We need a cover for the rear of an 8 mm stepper. It lies on a leaf spring 0.08 mm thick, which lies on the can. Datum: the leaf's outer face and the motor axis. Two plastic pegs, 0.8 mm across, stand 0.27 mm out of that face, 2.1 mm from the axis and 144° apart; they locate the cover and may not stick out of it. The can's face is flat to 7.1 mm diameter, then rounds off with a 0.45 mm radius. The cover is laser-spotted to the can at its rim, through the leaf's edge. The can is galvanised steel. When the shaft is knocked back, the cover stops it with 3 N at the centre and should give less than 0.02 mm. Overall length is tight. The line uses 500,000 a year.

A plain blanked disc does this. The pegs set the least thickness: 0.3 mm just buries their 0.27 mm. Taken as a plain disc resting on a 7 mm circle, 0.3 mm of stainless gives about 0.004 mm under 3 N at the centre, so more thickness would only add length.

The diameter is 7.4 mm. That puts the rim slightly over the can's rounding, where the can has dropped away by less than 0.03 mm, close enough for a laser spot to fuse cover, leaf and can. Two 0.9 mm holes take the pegs with 0.1 mm of play. The outer edge keeps the 0.1 mm roll that blanking leaves.

Stainless 304 brings no coating of its own to the weld. The can's zinc still burns off at each spot, so the laser station needs its fume drawn off.

The part in CadQuery (millimetres):

```python
"""End plate. z = 0 is its outer face, with the rolled edge; the face at z = PLATE_T lies on the leaf."""

import math
import cadquery as cq

CLAWS = 5  # of the motor, at this end of the can; the pegs stand midway between them
POLE = 180 / CLAWS
PEG_HOLE = 0.9
PEG_R = 2.1
PEG_ANGLE = 3 * POLE  # from +x, to either side
PLATE_D, PLATE_T, PLATE_ROLL = 7.4, 0.3, 0.1


def step(point, heading, length):
    """The point that lies length further on along heading."""
    return point[0] + length * math.cos(math.radians(heading)), point[1] + length * math.sin(math.radians(heading))


def pegs():
    """Centres of the two plastic pegs, which locate leaf and end plate."""
    return [step((0, 0), side * PEG_ANGLE, PEG_R) for side in (-1, 1)]


plate = (
    cq.Workplane("XY")
    .circle(PLATE_D / 2)
    .extrude(PLATE_T)
    .faces("<Z")
    .edges()
    .fillet(PLATE_ROLL)
)
holes = cq.Workplane("XY").pushPoints(pegs()).circle(PEG_HOLE / 2).extrude(PLATE_T)

result = plate.cut(holes)
```
